Task: push the two arms of an eyelash curler apart after each squeeze.

Datum is the hinge axis; z runs up the fixed arm, x forward.

- Each arm is a pair of touching 2.4 mm wires with a hand grip over its end. A tapering groove in the grip, on the inner side, runs along the valley between the wires. It narrows to 1.2 mm and ends in a floor.
- Groove floors: fixed arm x = -13.6, z = -47.1 mm. Moving arm, open, x = 40, z = -27.5 mm; it swings 38.5 degrees towards the fixed arm.
- Free space for the body of the part: between two cheeks 5 mm apart, more than 2.4 mm below the hinge axis and less than 10 mm behind it.
- Finger force, 66 mm from the hinge: at least 0.3 N open, no more than 2 N shut.
- 10,000 squeezes in damp air.
- No pins or screws to hold it.
- 500,000 a year.

The seats close from 57 to 28 mm apart, a long travel for little force, so I use a coil with two long legs, like a safety pin's. Stainless 301 spring wire, 0.9 mm thick, stands the damp and fits the 1.2 mm groove.

The free coil has 3.2 turns of 8 mm mean diameter. It is 3.9 mm wide over the wire, which leaves about 0.5 mm to each cheek. It hangs free below the hinge and needs no pin, because the legs end in the wire valleys and their tips stand on the groove floors.

The coil lies inside the bow of the legs, so squeezing winds it up, the direction in which a coil stands more stress. Close to the coil each leg has an 8 degree outward flick. The flicks alone give no preload: with free tips 57 mm apart, the same as the open seats, the force there is 0 N against the 0.3 N needed. So the moving leg is formed 22 degrees wider about the coil. That puts the free tips 69 mm apart, and they are squeezed 12 mm closer to go into the open curler.

With that preload I estimate 0.4 N at the fingers open and 1.1 N shut, with a peak stress near 1130 MPa. Force and life are still to be tested. A spring former makes it in one run, followed by stress relief.

CAD program (FreeCAD, mm):

```python
"""Spring, drawn free, with its coil and fixed leg in their place in the open curler.

The hinge axis is at x = 47.3, z = 63.9, and the fixed arm leans 22 degrees forward from z.
The tips are drawn 1.5 mm to either side of the middle plane; the fitted spring sits about 3 degrees askew, which brings both into the valleys.
"""

import math
import FreeCAD as App
import Part
from FreeCAD import Vector

WIRE = 2.4
FORK_AT = (32.5, 0, 66.5)
STEM_LEAN = 22
STEM = 29
PIVOT_X = 14.7
PIVOT_Z = 3.1
KNEE = 10
KNEE_ANGLE = 38.5
LEG = 25.5
LEVER_SLOPE = 2
SPRING = 0.9
COIL_AT, COIL_R, COIL_TURNS, LEG_Y = (12, 0, -4.2), 4, 3, 1.5  # from FORK_AT, square to and along the fixed arm; it hangs free between the cheeks
SPOKES = (-80, 28)
FLICK = 8
FLICK_R = 8
PRELOAD = 22  # the moving leg is formed this many degrees wider about the coil than it sits in the open curler
TIP_AT = 15  # each tip lies in the valley between two wires and stands on the floor of its grip's groove


def pos(x=0, y=0, z=0):
    return App.Placement(Vector(x, y, z), App.Rotation())


def turn(angle, axis=(0, 1, 0)):
    return App.Placement(Vector(0, 0, 0), App.Rotation(Vector(*axis), angle))


stem = pos(*FORK_AT) * turn(STEM_LEAN)
pivot = stem * pos(PIVOT_X, 0, PIVOT_Z)
lever = pivot * turn(LEVER_SLOPE)
fixed_grip = stem * pos(0, 0, -STEM) * turn(90) * turn(180, (1, 0, 0))
moving_grip = lever * pos(KNEE, 0, 0) * turn(KNEE_ANGLE) * pos(LEG, 0, 0)


def point(place, x=0, y=0, z=0):
    return place.multVec(Vector(x, y, z))


def way(place, x=0, y=0, z=0):
    return point(place, x, y, z) - point(place)


def tangent_arc(start, tangent, end):
    """Arc from start to end that sets off along the unit vector tangent."""
    chord = end - start
    half = tangent + chord * (1 / chord.Length)
    middle = start + half * (chord.Length / half.Length**2)
    return Part.Arc(start, middle, end).toShape()


def end_of(edge):
    """Last point of an edge and the tangent there."""
    return edge.valueAt(edge.LastParameter), edge.tangentAt(edge.LastParameter)


def round_wire(edges, d):
    tip, tangent = end_of(edges[-1])
    section = Part.Wire([Part.Circle(tip, tangent, d / 2).toShape()])
    return Part.Wire(edges).makePipeShell([section], True, False, 0)


def spring_path():
    """From the coil, each leg flicks outward and bows down into its grip. Gives both (flick, bow) and the coil."""
    centre, valley, legs = stem * pos(*COIL_AT), math.sqrt((WIRE + SPRING) ** 2 - WIRE**2) / 2, []
    opened = centre * turn(-PRELOAD) * centre.inverse()
    spokes = (SPOKES[0], SPOKES[1] - PRELOAD)
    for grip, spoke, side in zip((fixed_grip, opened * moving_grip), spokes, (-1, 1)):
        start = centre * turn(spoke) * pos(0, side * LEG_Y, COIL_R)
        end = start * pos(0, 0, FLICK_R) * turn(-side * FLICK) * pos(0, 0, -FLICK_R)
        flick = tangent_arc(point(start), way(start, x=side), point(end))
        bow = tangent_arc(*end_of(flick), point(grip, TIP_AT, LEG_Y, -valley))
        legs.append((flick, bow))
    turns = COIL_TURNS + (spokes[1] - spokes[0]) / 360
    helix = Part.makeHelix(2 * LEG_Y / turns, 2 * LEG_Y, COIL_R)
    # the helix axis goes to y and its start to the first spoke
    helix.Placement = centre * turn(SPOKES[0]) * pos(0, -LEG_Y, 0) * turn(-120, (1, 1, 1))
    return legs, helix.Edges[0]


(first, second), coil = spring_path()

result = round_wire([*first[::-1], coil, *second], SPRING)
Part.show(result)
```
